Two of these shafts stand side by side in a robot's wrist, linked by an idler gear. Each passes torque between a mitre gear at one end and the idler at the other. Distances run from the mitre gear's apex.

- Mitre gear: 12 mm bore, at 14 to 36, key 4 x 4 x 14, pressed on last with a shim behind it.
- Two angular contact bearings 15 x 35 x 11, back to back, at 36 to 47 and 59 to 70. The mitre gear's shim closes the inner rings from one side; the shaft must hold them from the other.
- Idler: module 2, 29 teeth, 14 wide, at 74 to 88, centre distance 58 mm.
- The gear pocket is 66 mm wide and its cover lies at 90.
- 24 N m in a stop, in oil.
- No flank grinding in the works. 2,000 a year.

With 58 mm centres the gear has 29 teeth like the idler, 62 mm over the tips in a 66 mm pocket. Only 2 mm remain between its face and the cover, too little for a clip or screw, so I cut the gear in one piece with the shaft.

From the gear the shaft steps down to the other end, and everything goes on from there. A 19 mm shoulder at 70 backs the bearings, a ground 15 mm seat runs from 36 to 70, and a 12.03 mm seat takes the mitre gear with a heavy press, 0.03 mm over its bore, and its key.

In a stop the spur teeth carry 24 / 0.029 = 830 N. The key seat is the weak point: 2.5 mm deep in 12, it leaves about 143 MPa of torsion if counted as a 9.5 mm round. Tempered 42CrMo4 bears that. The teeth are finish-hobbed, then induction-hardened, as they cannot be ground.

The part in FreeCAD (millimetres):

```python
"""Cross shaft."""

import math
import FreeCAD as App
import Part
from FreeCAD import Vector

GRIP = 0.03


def polar(radius, angle, z):
    return Vector(radius * math.cos(math.radians(angle)), radius * math.sin(math.radians(angle)), z)


def evenly(count, start=0):
    return [start + 360 * k / count for k in range(count)]


def turned(profile):
    """Revolves (radius, height) corners about the z axis."""
    points = [Vector(r, 0, z) for r, z in profile]
    face = Part.Face(Part.makePolygon(points + points[:1]))
    return face.revolve(Vector(0, 0, 0), Vector(0, 0, 1), 360)


def stepped(steps, edge=0.5):
    """The profile of a shaft from (diameter, from, to) steps, chamfered at both ends."""
    points = [(d / 2, z) for d, low, high in steps for z in (low, high)]
    (r0, z0), (r1, z1) = points[0], points[-1]
    return [(r0 - edge, z0), (r0, z0 + edge), *points[1:-1], (r1, z1 - edge), (r1 - edge, z1), (0, z1), (0, z0)]


KEYS = {4: (4, 2.5)}  # DIN 6885 by width: height, depth in the shaft
MODULE = 2
SIDE_TEETH = 29
SIDE_GEAR_WIDTH = 14
BACKLASH = 0.04
SMALL_MITRE_BORE = 12
SMALL_MITRE_BORE_FROM = 14
SMALL_MITRE_END = 36
CASE_FLOOR = -70
SIDE_GEAR_Y = -74


def teeth_outline(module, teeth, z, backlash=BACKLASH, addendum=1):
    """Involute teeth of 20 degrees, the first on +x."""
    pitch = module * teeth / 2
    base, root, tip = pitch * math.cos(math.radians(20)), pitch - 1.25 * module, pitch + addendum * module

    def half(r):
        rolled = [math.acos(min(base / radius, 1)) for radius in (pitch, r)]
        lag = [math.tan(a) - a for a in rolled]
        return math.degrees((math.pi * module / 2 - backlash) / (2 * pitch) + lag[0] - lag[1])

    def flank(points):
        curve = Part.BSplineCurve()
        curve.interpolate(points)
        return curve.toShape()

    radii = [root + (tip - root) * share for share in (0, 0.2, 0.4, 0.6, 0.8, 1)]
    edges = []
    for middle in evenly(teeth):
        rising = [polar(r, middle - half(r), z) for r in radii]
        falling = [polar(r, middle + half(r), z) for r in radii[::-1]]
        edges += [flank(rising),
                  Part.Arc(rising[-1], polar(tip, middle, z), falling[0]).toShape(),
                  flank(falling),
                  Part.LineSegment(falling[-1], polar(root, middle + 360 / teeth - half(root), z)).toShape()]
    return Part.Wire(edges)


def spur(module, teeth, low, high):
    return Part.Face(teeth_outline(module, teeth, low)).extrude(Vector(0, 0, high - low))


def key_shape(shaft, z, width, length):
    """A round-ended key along z, on the floor of its seat on the +x side of the shaft."""
    height, depth = KEYS[width]
    x, r, reach = shaft / 2 - depth, width / 2, (length - width) / 2
    a, b = Vector(x, -r, z - reach), Vector(x, -r, z + reach)
    c, d = Vector(x, r, z + reach), Vector(x, r, z - reach)
    wire = Part.Wire([
        Part.LineSegment(a, b).toShape(),
        Part.Arc(b, Vector(x, 0, z + length / 2), c).toShape(),
        Part.LineSegment(c, d).toShape(),
        Part.Arc(d, Vector(x, 0, z - length / 2), a).toShape(),
    ])
    return Part.Face(wire).extrude(Vector(height, 0, 0))


SIDE_GEAR = (SIDE_TEETH, -SIDE_GEAR_Y, SIDE_GEAR_WIDTH - SIDE_GEAR_Y)
steps = [(SMALL_MITRE_BORE + GRIP, SMALL_MITRE_BORE_FROM, SMALL_MITRE_END),
         (15, SMALL_MITRE_END, -CASE_FLOOR),
         (19, -CASE_FLOOR, SIDE_GEAR[2])]

part = turned(stepped(steps))
part = part.cut(key_shape(SMALL_MITRE_BORE, SMALL_MITRE_END - 10, 4, 14))
part = part.fuse(spur(MODULE, *SIDE_GEAR))

result = part.removeSplitter()
Part.show(result)
```
